Job: anchor an 8 mm wire bundle exactly on the roll axis of a robot's forearm, just behind the gear case that it passes through. From this anchor the bundle runs forward and twists ±170°, so an anchor off the axis would make it swing.

Take the roll axis and the flat rear face of the aluminium gear case as datum. The bundle leaves through a bush whose collar is 29 mm across and stands 3 mm out of the face. To one side the face is flat and free out to 60 mm from the axis. Above, a motor's flat side lies 15 mm from the axis. Below, another lies 10 mm from it, starting 51 mm behind the face.

The tie should sit 50 to 70 mm behind the face. Wires must not be cut by edges. One per arm, 150 arms a year.

The foot must sit beside the bush, yet the finger has to end on the axis. A single 90° bend would lay the foot across the tube's mouth. Two 45° bends carry the strip over the 3 mm collar and leave the finger square to the face.

I use 3 mm S235, laser-cut and bent, with two M4 screws 36 and 46 mm from the axis. The finger's near side then lies 4.4 mm from the axis, so an 8 mm bundle tied to it is centred within 0.4 mm.

A width of 14 mm leaves 3 mm to the motor below and 8 mm to the one above. Notches leave a 10 mm waist that holds the cable tie 63 mm behind the face. Tumbling takes off the sharp edges before zinc plating.

CAD program (OpenSCAD, mm):

```openscad
// Elbow tie bracket. Its foot lies on the gear case's rear face, z = 0, and z points backward. x = 0 is the inner screw; the roll axis runs along z at x = 36, y = 0.

$fn = 96;
eps = 0.01;

CLEAR_4 = 4.5;

// sheet
t = 3;
r = 3;
bends = [14, 36];  // x in the flat, all along y
angle = 45;
k_factor = 0.38;

TIE_FINGER_W = 14;
TIE_END = 8;
screws = [0, -10];
finger = 40;
corner_r = 2;

function allowance(angle) = angle * PI / 180 * (r + k_factor * t);

// Where the finger begins in the flat.
tie_root = bends[1] + allowance(90) / 2 + 10;

half = allowance(angle) / 2;
start = screws[1] - 6;
slope = bends[1] - bends[0] - 2 * half;

// Bend axes in the side view, and the height of the finger's end.
pivot_1 = [bends[0] - half, t + r];
pivot_2 = pivot_1 + slope * [cos(angle), sin(angle)];
top = pivot_2[1] + tie_root + finger - bends[1] - half;

// One skin of the folded sheet in the side view, at a radius about the bend axes.
function skin(radius) = [
    [start, t + r - radius],
    for (i = [0:24]) let (a = -90 + angle * i / 24) pivot_1 + radius * [cos(a), sin(a)],
    for (i = [0:24]) let (a = -90 + angle + angle * i / 24) pivot_2 + radius * [cos(a), sin(a)],
    [pivot_2[0] + radius, top]
];

function reversed(points) = [for (i = [len(points) - 1:-1:0]) points[i]];

module folded() {
    rotate([90, 0, 0])
        linear_extrude(TIE_FINGER_W, center = true)
            polygon(concat(skin(t + r), reversed(skin(r))));
}

// What rounds off the two corners of a strip that ends at x = 0.
module end_corners() {
    for (side = [0, 1])
        mirror([0, side, 0])
            translate([-corner_r, TIE_FINGER_W / 2 - corner_r])
                difference() {
                    square(corner_r + eps);
                    circle(corner_r);
                }
}

module foot_cuts() {
    translate([start, 0]) mirror([1, 0, 0]) end_corners();
    for (x = screws)
        translate([x, 0]) circle(d = CLEAR_4);
}

module finger_cuts() {
    end_corners();
    // notches for the cable ties
    for (side = [-1, 1])
        translate([-TIE_END, side * (TIE_FINGER_W + 3) / 2]) circle(3.5);
}

difference() {
    folded();
    translate([0, 0, -eps])
        linear_extrude(t + 2 * eps) foot_cuts();
    translate([pivot_2[0] + t + r + eps, 0, top])
        rotate([0, -90, 0])
            linear_extrude(t + 2 * eps) finger_cuts();
}
```
